Removable back cover of a cabinet that holds pumps and power supplies. Positions are from the middle of its lower edge, seen from behind.

- Opening to cover: 820 × 555 mm.
- Frame: two posts touch the panel's inner face, with M4 threads at ±352 mm, 503.5 mm up. The frame's top is 1.5 mm below the panel's top edge and can carry its weight.
- Lower edge: held by two brackets, made separately and welded to the panel's inner face at ±295 mm, 6.5 to 31.5 mm up. They drop over 6 mm high bolt heads on the frame, so the panel is lifted 8 mm to come off.
- Side panels begin 18 mm in front of this panel's outer face; the corners should look closed.
- Three 34 mm hoses pass at −30, −78 and −126 mm, 40 mm up. Smaller hoses and cables pass as far as +141 mm, below 57 mm. They stay connected when the panel comes off.
- Warm air must leave near the top, through openings that keep fingers out.
- 60 a year.

The panel has to come away from connected hoses, so their way out is a notch open at the bottom, not a row of holes. It runs from −165 to +145 mm and is 80 mm high, 23 mm above the hoses, with 12 mm corners.

It is 1.52 mm DC01 sheet, laser-cut, folded and, once its two brackets are welded on, powder-coated, with no tooling. Returns 16 mm deep on both sides stiffen the sheet and close the corners, 2 mm short of the side panels. A third return along the top rests on the frame and carries the weight, so the two M4 screws only hold the panel back. The bottom has no return, which leaves the notch clear.

Twenty-five slots, 6 × 70 mm, stand in a row 427.5 mm up, where warm air gathers. They open 25 × 6 × 70 = 10,500 mm², and 6 mm is too narrow for a finger.

The part in CadQuery (millimetres):

```python
"""Rear panel, from the middle of its outer face, 277.5 above its lower edge; seen from behind, x points right and y up."""

import cadquery as cq

SHEET = 1.52
CLEARANCE = {2: 2.4, 2.9: 3.4, 3: 3.4, 4: 4.5, 4.2: 4.8, 5: 5.5, 6: 6.6, 8: 8.4, 10: 11}

CABINET_W, CABINET_Z = 820, (85, 640)
CABINET_H = CABINET_Z[1] - CABINET_Z[0]
PANEL_RETURN = 16
POST_X = 352


def flange(plane, origin, edge, length, depth=PANEL_RETURN, t=SHEET):
    """A flange folded to -z at this edge, with a bend of inside radius t."""
    return (
        cq.Workplane(plane, origin=origin)
        .moveTo(edge - bend, 0)
        .lineTo(edge - 2 * t, 0)
        .tangentArcPoint((2 * t, -2 * t))
        .lineTo(edge, -depth)
        .lineTo(edge - t, -depth)
        .lineTo(edge - t, -2 * t)
        .tangentArcPoint((-t, t))
        .lineTo(edge - bend, -t)
        .close()
        .extrude(length)
    )


# The outer face is on z = 0; the flanges are relieved at the corners
bend = 2 * SHEET + 0.5
width = CABINET_W - 2 * bend
height = CABINET_H - bend

sheet = (
    cq.Workplane("XY")
    .box(width, height, SHEET, centered=(True, False, False))
    .translate((0, -CABINET_H / 2, -SHEET))
)
side = flange("XZ", (0, CABINET_H / 2 - bend, 0), CABINET_W / 2, height)
top = flange("YZ", (-width / 2, 0, 0), CABINET_H / 2, width)
panel = sheet.union(side).union(side.mirror("YZ")).union(top)

# way out for hoses and cables
outlet = (
    cq.Workplane("XY")
    .box(310, 100, 4 * SHEET)
    .edges("|Z")
    .fillet(12)
    .translate((-10, -CABINET_H / 2 + 30, 0))
)

vents = (
    cq.Workplane("XY", origin=(0, 150, 0))
    .rarray(20, 1, 25, 1)
    .rect(6, 70)
    .extrude(2 * SHEET, both=True)
)

screw_holes = (
    cq.Workplane("XY")
    .pushPoints([(-POST_X, 226), (POST_X, 226)])
    .circle(CLEARANCE[4] / 2)
    .extrude(2 * SHEET, both=True)
)

result = panel.cut(outlet).cut(vents).cut(screw_holes)
```
